Each motor pod of our amphibious aircraft has an electronics bay with a sheet-metal cover at its outer end. Please design the buffer in front of it, for knocks against low jetties and in the shed.

Take the midpoint between the two fixings on the cover's face as datum. The fixings are M5, 40 mm to each side, driven from behind the cover. The motor's plate is 45 mm above the datum. A battery slides out below, with its lid 46 mm under the datum, and mustn't rub. The pod is 156 mm wide, and its corners need cover too. Reach at least 80 mm out from the face.

The worst knock is the whole craft, 242 kg, drifting at 0.3 m/s: about 11 J. Expect sun, spray, mud and frost. It must be light and must not fill with water. 600 a year.

A hollow, soft shell takes an 11 J knock by denting and springing back, and weighs little. I choose HDPE, rotationally moulded with a 2.5 mm wall. It stays tough in frost, and in a black, UV-stabilised grade it stands the sun. The simple mould pays at 600 a year, where a blow-moulding tool would not.

The height is 88 mm. That leaves 1 mm under the motor's plate and 2 mm over the battery's lid. The front is a full half-round of 44 mm radius, so a jetty's edge slides off instead of catching. At 174 mm wide it overhangs the pod by 9 mm at each side and covers its corners; the ends are rounded to 28 mm. It is 92.5 mm deep.

The back is flat to lie along the cover, with 7 mm round its edge, since the powder needs rounded corners to build an even wall. Two 7 mm holes, 80 mm apart, take closed and sealed M5 rivet nuts, so the hollow stays dry. Only a knock in use will prove the wall.

The part in build123d (millimetres):

```python
"""Bumper. x points away from the pod, and z up.

The origin is on the axis of the half-round front, 49.5 mm straight out from the brief's datum: the heads of the rivet nuts hold the back 1 mm off the cover.
BAY_FRONT and BUMPER_X are measured from the motor's axis.
"""

from build123d import *

BAY_FRONT = 43
BUMPER_R = 44
BUMPER_X = 92
BUMPER_W = 174
BUMPER_END_R = 28
BUMPER_BACK_R = 7
BUMPER_WALL = 2.5
BUMPER_SCREW_Y = 40
RIVET_NUT_HOLE = 7
CUT = Mode.SUBTRACT
BUMPER_BACK = BAY_FRONT + 0.5


def bumper_body(inset):
    r, back = BUMPER_R - inset, BUMPER_BACK - BUMPER_X + inset
    with BuildPart() as body:
        with BuildSketch(Plane.XZ):
            Circle(r)
            Rectangle(-back, 2 * r, align=(Align.MAX, Align.CENTER))
        extrude(amount=BUMPER_W / 2 - inset, both=True)
        fillet([e for e in body.edges() if abs(e.center().Y) > BUMPER_W / 2 - inset - 0.1 and e.center().X > back + 0.1], BUMPER_END_R - inset)
        fillet(body.faces().sort_by(Axis.X)[0].edges(), BUMPER_BACK_R - inset)
    return body.part


with BuildPart() as shell:
    add(bumper_body(0))
    add(bumper_body(BUMPER_WALL), mode=CUT)
    with Locations(*(Plane.ZY.offset(BUMPER_X - BUMPER_BACK) * Pos(0, y) for y in (-BUMPER_SCREW_Y, BUMPER_SCREW_Y))):
        Hole(RIVET_NUT_HOLE / 2, 10)

result = shell.part
```
